Water running down a hand brake wire would rust it inside its sheath. Close the gap where the wire leaves the sheath's end fitting on the caliper.

The fitting has a spigot, 10.5 mm across and 6 mm long, with a small barb 0.4 mm high. Measure from the spigot's shoulder, along the wire. The wire is 3.5 mm thick, coated, and slides in and out. A 6 mm sleeve on it stands 48 mm away with the brake off and comes to 27 mm with the brake on. If the brake lever runs on to its stop, the sleeve comes to 21 mm. The wire also swings about 7° to either side, and 11° at that stop. Nothing should be wider than about 16 mm. It's out in spray and salt, and we'll need 400,000 a year.

The wire moves over 20 mm, too much for rubber this short to follow if it gripped the wire. So the tip only wipes: it is 5 mm long, and the wire slides through it. A plain 3.5 mm bore would have no squeeze on the 3.5 mm wire, and moulded rubber varies by a tenth or two, so water could creep past. So the last 2 mm of the bore come down to 3.2 mm, which still squeezes by a tenth if it is moulded two tenths wide. The folds give way when the sleeve arrives, and bend as the wire swings.

It is EPDM, pressed in a split mould and stripped off its core. A 6.5 mm cuff stretches 6% over the spigot and 14% over its barb. Three folds with a 0.9 mm wall follow, 14.5 mm across, and the whole is 21.7 mm long.

With the brake on, the sleeve stays nearly 5 mm clear of the tip. At the lever's stop it presses the folds from 10.2 to 8.9 mm, and the 11° swing takes another 1.4 mm from one side, which leaves 7.5 mm there. Solid, their six layers need 5.4 mm. The lever can't bring the sleeve any closer, however worn the cable. Six folds and an 8 mm tip would have only about 6 mm at the stop and need 10.8 mm, so they would be crushed. Four folds with the 5 mm tip would need 7.2 mm, but 8 mm if each layer came out a tenth thick, and that is too much on the side with 7.5 mm.

The model, in OpenSCAD:

```openscad
// Cable bellows. z = 0 is the cuff's open end, 0.6 mm from the spigot's shoulder, and z runs along the wire to the sleeve.

$fn = 96;
eps = 0.01;

RUBBER = 0.9;
STRETCH = 0.94;
WIRE_D = 3.5;
BELLOWS_D = 14.5;
FOLDS = 3;
FOLD_PITCH = 3.4;
CUFF_D = 10.5;
CUFF_L = 6.5;
TIP_D = 8;
TIP_L = 5;
LIP_D = 3.2;  // squeezes the wire
LIP_L = 2;

ARC_STEPS = 12;

function heading(a, b) = atan2(b[1] - a[1], b[0] - a[0]);
function normal(angle) = [-sin(angle), cos(angle)];

// One face of the wall, at a signed distance to the left of the rounded zigzag.
function face(middle, radius, distance) =
    let (last = len(middle) - 1)
    [
        middle[0] + distance * normal(heading(middle[0], middle[1])),
        for (i = [1 : last - 1])
            let (
                corner = middle[i],
                before = heading(middle[i - 1], corner),
                turn = heading(corner, middle[i + 1]) - before,
                trim = radius * tan(abs(turn) / 2),
                bend = sign(turn) * radius,
                start = corner - trim * [cos(before), sin(before)],
                centre = start + bend * normal(before)
            )
            for (k = [0 : ARC_STEPS])
                centre + (distance - bend) * normal(before + turn * k / ARC_STEPS),
        middle[last] + distance * normal(heading(middle[last - 1], middle[last]))
    ];

// The section of a thin rubber wall along a zigzag.
module skin(middle, radius) {
    left = face(middle, radius, RUBBER / 2);
    right = face(middle, radius, -RUBBER / 2);
    polygon(concat(left, [for (i = [len(right) - 1 : -1 : 0]) right[i]]));
}

peak = (BELLOWS_D - RUBBER) / 2;
valley = CUFF_D / 2 - 0.3;
end = CUFF_L + FOLDS * FOLD_PITCH;
middle = [
    [valley + 1, CUFF_L - 1],
    [valley + 1, CUFF_L + 1.2],
    for (k = [0 : FOLDS - 1])
        let (z = CUFF_L + k * FOLD_PITCH)
        each [
            if (k > 0) each [[valley, z - 0.1], [valley, z + 1.1]],
            [peak, z + 1.4],
            [peak, z + FOLD_PITCH - 0.3]
        ],
    [WIRE_D / 2 + 1, end + 0.5]
];

module folds() {
    skin(middle, 0.55);
}

module cuff() {
    bore_r = CUFF_D * STRETCH / 2;
    bottom_r = 0.5;
    top_r = 1;
    hull() {
        translate([bore_r, 0])
            square([BELLOWS_D / 2 - top_r - bore_r, CUFF_L]);
        translate([BELLOWS_D / 2 - bottom_r, bottom_r])
            circle(r = bottom_r);
        translate([BELLOWS_D / 2 - top_r, CUFF_L - top_r])
            circle(r = top_r);
    }
}

module tip() {
    length = TIP_L + 0.3;
    top_r = 1.2;
    translate([0, end - 0.3])
        difference() {
            hull() {
                square([TIP_D / 2 - top_r, length]);
                square([TIP_D / 2, length - top_r]);
                translate([TIP_D / 2 - top_r, length - top_r])
                    circle(r = top_r);
            }
            translate([-eps, -eps])
                square([LIP_D / 2 + eps, length + 2 * eps]);
            translate([-eps, -eps])
                square([WIRE_D / 2 + eps, length - LIP_L + eps]);
        }
}

rotate_extrude()
    union() {
        folds();
        cuff();
        tip();
    }
```
